Each quadcopter has two platforms, one above its body for a satellite receiver and one below for battery and payload. I want one part for both, so 4,000 a year.

Four M3 posts carry it, at (±36, ±49) mm from its centre. The lower one holds 0.9 kg, which is 27 N in a 3 g landing. Batteries differ in width and may lie along or across the plate; they are tied down with a 20 mm strap. Stay within 110 mm in x and 130 mm in y, to clear the legs, the folded arms and the propellers. It works outdoors, and every gram is lifted by the rotors.

One part has to work either way up and either way round, so the plate is symmetrical about both axes. It is routed from 1.5 mm phenolic laminate, a cheap sheet that needs no tooling, and measures 84 x 113 mm. The ends are cut back to 85 mm between the corners that hold the posts.

The straps set the slots. For a battery lying along y, pairs of lengthwise slots stand 45, 60 and 74 mm apart, so the strap comes down close beside packs of different widths. Apart from a 16 mm pair at mid-length, they are at least 26 mm long, with 22 mm of straight edge for the 20 mm strap. For a battery lying across, slots of 25 x 4 mm sit at y = ±19 and ±35. All the slots save mass too, as do eight radial slots in the middle.

Post holes are 3.2 mm. Stiffness under 27 N is still to be tested.

The part in build123d (millimetres):

```python
"""Deck plate."""

from build123d import *

SHEET = 1.5
CLEAR = {2.5: 2.8, 3: 3.2}
DECK_CORNER = [(25, 42.5, 2), (31, 56.5, 2), (38.5, 56.5, 2), (42, 50, 2)]
DECK_SLOT_W = 4
DECK_SLOTS = [(22.5, 12, 39), (30, 9, 35), (37, 3, 40)]  # x, from y, to y
DECK_MID_SLOT_L = 16
STRAP_Y, STRAP_PITCH, STRAP_L, STRAP_W = 27, 8, 25, 4  # 20 mm battery strap
BUCKLE_WINDOW, BUCKLE_EYE, BUCKLE_EYE_X = (11, 7), (4, 7), 9.5
VENT_FROM, VENT_TO, VENT_W, VENTS, VENT_HUB_D = 4.5, 13, 3, 8, 4
CORNER_R = 1.2  # routed windows
POST_X = 36
POST_Y = 49
POSTS = [(POST_X, POST_Y), (-POST_X, POST_Y), (-POST_X, -POST_Y), (POST_X, -POST_Y)]


def rounded(corners):
    """A polygon whose corners (x, y, radius) are filleted."""
    with BuildSketch(mode=Mode.PRIVATE) as shape:
        with BuildLine():
            Polyline([c[:2] for c in corners], close=True)
        make_face()
        for x, y, radius in corners:
            fillet(shape.vertices().sort_by_distance((x, y, 0))[0], radius)
    face = shape.face()
    return face if face.normal_at().Z > 0 else -face


def flipped(corners, sx, sy):
    """Corners mirrored about the axes, still in their sense of rotation."""
    return [(sx * x, sy * y, r) for x, y, r in corners][:: sx * sy]


right = [*DECK_CORNER, *flipped(DECK_CORNER, 1, -1)]
with BuildPart() as plate:
    with BuildSketch():
        add(rounded(right + flipped(right, -1, 1)))
        for x, start, end in DECK_SLOTS:
            with GridLocations(2 * x, start + end, 2, 2):
                SlotOverall(end - start, DECK_SLOT_W, rotation=90, mode=Mode.SUBTRACT)
        with GridLocations(2 * DECK_SLOTS[0][0], 0, 2, 1):
            SlotOverall(DECK_MID_SLOT_L, DECK_SLOT_W, rotation=90, mode=Mode.SUBTRACT)
        with GridLocations(0, 2 * STRAP_Y, 1, 2):
            RectangleRounded(*BUCKLE_WINDOW, CORNER_R, mode=Mode.SUBTRACT)
            with GridLocations(2 * BUCKLE_EYE_X, 0, 2, 1):
                RectangleRounded(*BUCKLE_EYE, CORNER_R, mode=Mode.SUBTRACT)
            with GridLocations(0, 2 * STRAP_PITCH, 1, 2):
                RectangleRounded(STRAP_L, STRAP_W, CORNER_R, mode=Mode.SUBTRACT)
        with PolarLocations((VENT_FROM + VENT_TO) / 2, VENTS):
            SlotOverall(VENT_TO - VENT_FROM, VENT_W, mode=Mode.SUBTRACT)
    extrude(amount=SHEET)
    Hole(VENT_HUB_D / 2)
    with Locations(*POSTS):
        Hole(CLEAR[3] / 2)

result = plate.part
```
